Design the turning hub of a 150 mm drive wheel with its gears inside. z = 0 is the frame's outer face, positive outward.

Two bearings, 60 x 78 x 10, start at z = 18 and 41. A shaft seal, 65 x 80 x 8, starts at 9. Three 24-tooth planets of module 1 turn on fixed pins at radius 24, from z = 29.5 to 39.5, and drive the hub from inside with up to 41 N m. The wheel's rim has a 96 mm bore, seats at z = 19 and takes six M5 on a 105 circle. A second ring gear, centred in a 78 mm bore, closes the outer end at z = 53 with six M4 on an 86 circle.

The fixed flange behind ends at z = 8. Its six M5 screws, on a 98 circle, must be reachable with the hub in place. The tyre brings 2,400 N, and 1,440 N sideways. Greased inside, dusty outside. 1,000 a year.

Planets of 24 teeth at radius 24 need a ring of 72 teeth. I cut it straight into the hub, which saves a separate ring and its fixing. The tooth roots lie at 74.5 mm and the bearing bores at 78, so a broach passes right through.

The hub is turned from thick 42CrMo4 tube. The teeth are induction hardened; then both bearing seats and the rim's pilot are ground. The bearings' outer rings turn under a load that stands still, so their seats are 0.02 mm tight to stop creep.

The body is 96 mm across, the rim's bore, with a 114 mm flange, 10 mm thick, for the six rim screws. The flange starts at z = 9, 1 mm clear of the fixed one. Six 10 mm flutes on the 98 circle let a key reach the fixed flange's screws. They leave 5 mm of wall over the bearings.

CAD program (build123d, mm):

```python
"""Hub."""

from math import acos, cos, degrees, pi, radians, sin, tan
from build123d import *

LEAD = 0.5  # lead-in chamfer
SLIP = 0.04  # play of a pilot or a running fit, off the shaft
TIGHT = 0.02  # interference of a press fit
PRESSURE_ANGLE = 20
DRILL_POINT = 0.5 / tan(radians(70))  # length of a 140 degree point, per mm of diameter
PITCH = {3: 0.5, 4: 0.7, 5: 0.8, 6: 1.0, 8: 1.25}
FLANGE_PCD = 98
FLANGE_N = 6
ACCESS_D = 10
SEAL_OD = 80
SEAL_W = 8
MAIN_OD = 78
MAIN_W = 10
MAIN_Z = (18, 41)
M2 = 1
STAGE2_Z = 29
STAGE2_W = 11
RING_TEETH = 72
BACKLASH = 0.05
RING_ADDENDUM = 0.8  # in modules; short, to clear the planets' roots
HUB_Z, HUB_END, HUB_D, HUB_FLANGE_D, HUB_FLANGE_T, HUB_RELIEF_D = 9, 53, 96, 114, 10, 75
RING1_PCD = 86
RING1_N = 6
RIM_PCD = 105
RIM_N = 6
HUB_SHOULDER = HUB_Z + HUB_FLANGE_T
RING1_TAP = (4, 10.5, 12)


def ring_bore(module, shift=0):
    return module * (RING_TEETH + 2 * shift - 2 * RING_ADDENDUM)


def polar(r, angle):
    return r * cos(radians(angle)), r * sin(radians(angle))


def flank(module, teeth, shift, thin, low, high, steps=5):
    """One involute flank between two radii, as (radius, degrees from the tooth's middle)."""
    alpha = radians(PRESSURE_ANGLE)
    base = module * teeth / 2 * cos(alpha)
    half = (pi / 2 + 2 * shift * tan(alpha) - thin / module) / teeth + tan(alpha) - alpha
    start = max(low, base)
    radii = [start + (high - start) * k / (steps - 1) for k in range(steps)]
    return [(r, degrees(half - tan(acos(base / r)) + acos(base / r))) for r in radii]


def toothed(teeth, side, root):
    """A gear's outline from one flank; a tooth points along +x."""
    with BuildSketch() as sketch:
        with BuildLine():
            for k in range(teeth):
                mid, step = 360 * k / teeth, 360 / teeth
                (foot_r, foot), (tip_r, tip) = side[0], side[-1]
                for hand in (-1, 1):
                    Spline(*[polar(r, mid + hand * a) for r, a in side])
                    if root < foot_r - 1e-6:
                        Line(polar(root, mid + hand * foot), polar(foot_r, mid + hand * foot))
                ThreePointArc(polar(tip_r, mid - tip), polar(tip_r, mid), polar(tip_r, mid + tip))
                ThreePointArc(polar(root, mid + foot), polar(root, mid + step / 2), polar(root, mid + step - foot))
        make_face()
    return sketch.sketch


def ring_flank(module, shift=0):
    """The flank of a space in a ring gear."""
    return flank(module, RING_TEETH, shift, -BACKLASH, ring_bore(module, shift) / 2 - 0.05, module * (RING_TEETH / 2 + shift + 1.25))


def outline(profile):
    """(radius, z) corners of a turned profile given as (diameter, z) or (diameter, z, chamfer)."""
    corners, points = [Vector(p[0] / 2, p[1]) for p in profile], []
    for k, p in enumerate(profile):
        ways = [(corners[(k + s) % len(corners)] - corners[k]).normalized() * p[2] for s in (-1, 1)] if len(p) > 2 else [Vector()]
        points += [((corners[k] + w).X, (corners[k] + w).Y) for w in ways]
    return points


def section(profile):
    """The half section of a turned piece, ready to revolve about z."""
    with BuildSketch(Plane.XZ) as sketch:
        with BuildLine():
            Polyline(*outline(profile), close=True)
        make_face()
    return sketch.sketch


def blind(size, depth, drilled, core=None):
    """A blind tapped (or reamed, from its core size) hole that runs down from z = 0, with the drill's point."""
    core = core or size - PITCH[size]
    with BuildPart() as hole:
        revolve(section([(0, 0), (size, 0), (size, -depth), (core, -depth), (core, -drilled), (0, -drilled - DRILL_POINT * core)]), Axis.Z)
    return hole.part


def circle_of(diameter, count, start=0):
    return [polar(diameter / 2, start + 360 * k / count) for k in range(count)]


FLANGE_HOLES = circle_of(FLANGE_PCD, FLANGE_N)
RING1_HOLES = circle_of(RING1_PCD, RING1_N, 30)
RIM_HOLES = circle_of(RIM_PCD, RIM_N, 30)
MAIN_BORE = MAIN_OD - TIGHT
HUB_PILOT_D = HUB_D - 2 * SLIP
HUB = [(SEAL_OD, HUB_Z, LEAD), (HUB_FLANGE_D, HUB_Z, LEAD), (HUB_FLANGE_D, HUB_SHOULDER, LEAD), (HUB_PILOT_D, HUB_SHOULDER), (HUB_PILOT_D, HUB_END, LEAD), (MAIN_BORE, HUB_END, LEAD),
       (MAIN_BORE, MAIN_Z[1]), (HUB_RELIEF_D, MAIN_Z[1]), (HUB_RELIEF_D, STAGE2_Z + STAGE2_W), (ring_bore(M2), STAGE2_Z + STAGE2_W), (ring_bore(M2), STAGE2_Z), (HUB_RELIEF_D, STAGE2_Z),
       (HUB_RELIEF_D, MAIN_Z[0] + MAIN_W), (MAIN_BORE, MAIN_Z[0] + MAIN_W), (MAIN_BORE, HUB_Z + SEAL_W, LEAD), (SEAL_OD, HUB_Z + SEAL_W)]

with BuildPart() as hub:
    revolve(section(HUB), Axis.Z)
    spaces = ring_flank(M2)
    extrude(toothed(RING_TEETH, spaces, spaces[0][0]), HUB_END, mode=Mode.SUBTRACT)
    with Locations(*RIM_HOLES):
        Hole(5 / 2)
    with Locations(*FLANGE_HOLES):
        Hole(ACCESS_D / 2)
    with Locations(*[(x, y, HUB_END) for x, y in RING1_HOLES]):
        add(blind(*RING1_TAP), mode=Mode.SUBTRACT)

result = hub.part
```
